A crane's head is bolted onto its column, and the boom must come out level. Six thin packers between the two set that level, one for each 60° of the joint. On site each can be changed for a thinner or thicker one.

- Joint faces: flat, from 210 to 475 mm across, nominally 1 mm apart; 0.5 to 2 mm when levelled.
- Bolts: two M20 pass each packer, on a 412 mm circle, 12.5° either side of its middle.
- Fitting: the head hangs with its boom in slings, kept in place by one slack bolt of each pair, while the packers go in from outside. The second bolts follow. After that no packer may work its way out.
- Removal: a hooked blade must reach behind it from outside.
- Clamping: about 100 kN from each bolt.
- Rust must not change the thickness in 20 years.
- 900 a year.

The packer has to slide past one bolt and then be held by the next, so the two openings differ. One is a slot 20.5 mm wide, open toward the crane's axis, which passes astride the slack bolt. The other is a closed 20.5 mm hole. Once the second bolt is through it, the shim is captive.

It is laser cut from 1 mm stainless 304, which needs no coating that could settle or flake under the bolts. Other thicknesses use the same outline in another sheet.

The sector runs from 330 to 465 mm across, so it stays 5 mm inside the joint's edge. Neighbouring shims stand 20 mm apart, which lets the hooked blade in. About 11,300 mm² is left to carry two bolts: 200,000 / 11,300 = 18 MPa, so it won't flatten. The sector's corners and the slot's mouth are rounded to 3 mm.

The part in CadQuery (millimetres):

```python
"""Shim. A sector under the head's flange; it slides in astride one slack bolt, and the next bolt makes it captive."""

import math

import cadquery as cq

RIBS = 6
SHIM_T = 1  # one for each 60° of the joint, changed for one of 0.5 to 2 to level the boom
SHIM_D, SHIM_BORE, SHIM_R, SHIM_HOLE = 465, 330, 3, 20.5
SHIM_GAP = 20  # lets a hooked blade in, to draw a shim out
BOLT_CIRCLE = 412
BOLT_TURN = 12.5


def polar(radius, angle):
    return radius * math.cos(angle), radius * math.sin(angle)


def corner(radius, side):
    return polar(radius, side * (math.pi / RIBS - math.asin(SHIM_GAP / 2 / radius)))


slot, hole = (polar(BOLT_CIRCLE / 2, math.radians(side * BOLT_TURN)) for side in (-1, 1))

sector = (
    cq.Workplane("XY")
    .moveTo(*corner(SHIM_BORE / 2, -1))
    .lineTo(*corner(SHIM_D / 2, -1))
    .threePointArc((SHIM_D / 2, 0), corner(SHIM_D / 2, 1))
    .lineTo(*corner(SHIM_BORE / 2, 1))
    .threePointArc((SHIM_BORE / 2, 0), corner(SHIM_BORE / 2, -1))
    .close()
    .extrude(SHIM_T)
    .edges("|Z")
    .fillet(SHIM_R)
)

# the slot runs out through the bore, and its mouth is rounded
mouth = cq.selectors.BoxSelector(
    (0, slot[1] - SHIM_HOLE, 0), (SHIM_BORE / 2, slot[1] + SHIM_HOLE, SHIM_T)
)
shim = (
    sector.pushPoints([(slot[0] - SHIM_BORE / 2, slot[1])])
    .slot2D(SHIM_BORE + SHIM_HOLE, SHIM_HOLE)
    .cutBlind(SHIM_T)
    .edges("|Z")
    .edges(mouth)
    .fillet(SHIM_R)
    .pushPoints([hole])
    .circle(SHIM_HOLE / 2)
    .cutBlind(SHIM_T)
)

result = shim
```
